Each eye of a toy robot is a milky lens lit from behind, and something must darken its middle so that only an outer ring and a small pupil shine through the smoked visor. It lies in a seat on the lens, 14.8 mm across seen square on, which is curved in one direction only, to a radius of 25.8 mm. Nothing touches it in use, but it has to stay put through falls and warm lorries; the yearly need is 100,000.

This is a light mask with no load, so film is enough: black self-adhesive PET, 0.2 mm thick, cut on a steel-rule die with a tube punch for the pupil. Printing on the curved, sunken seat would be harder to place, and a moulded disc would need its own tool and glue.

Because the seat curves one way only, the film wraps round it without a crease. Cut flat, the disc is a plain 14.4 mm circle. Once wrapped, it measures 14.2 mm across the curve and 14.4 along it, so it drops into the 14.8 mm seat with 0.2 to 0.3 mm to spare on each side. A circle also needs no turning to fit. The pupil is a 2.5 mm hole in the middle, and the lens itself supplies the bright ring outside.

The model, in OpenSCAD:

```openscad
// Iris. A disc of self-adhesive black film as it lies on its seat. It leaves the ring and the pupil to shine.

$fn = 360;

EYE_HIGH = 17.8;
EYE_RING = 1.7;
PUPIL_D = 2.5;
IRIS_D = EYE_HIGH - 2 * EYE_RING;
IRIS_T = 0.2;
IRIS_R = 26;

// The cylinder that the face of an iris lies on, or one so far under it.
module barrel(sunk = 0) {
    translate([-EYE_HIGH, 0, -IRIS_R])
        rotate([0, 90, 0])
            cylinder(r = IRIS_R - sunk, h = 2 * EYE_HIGH);
}

module outline() {
    half_y = IRIS_R * sin(IRIS_D / 2 / IRIS_R * 180 / PI);
    difference() {
        scale([1, half_y / (IRIS_D / 2)])
            circle(d = IRIS_D);
        circle(d = PUPIL_D);
    }
}

module iris() {
    difference() {
        intersection() {
            linear_extrude(height = IRIS_D / 2, center = true)
                outline();
            barrel();
        }
        barrel(IRIS_T);
    }
}

iris();
```
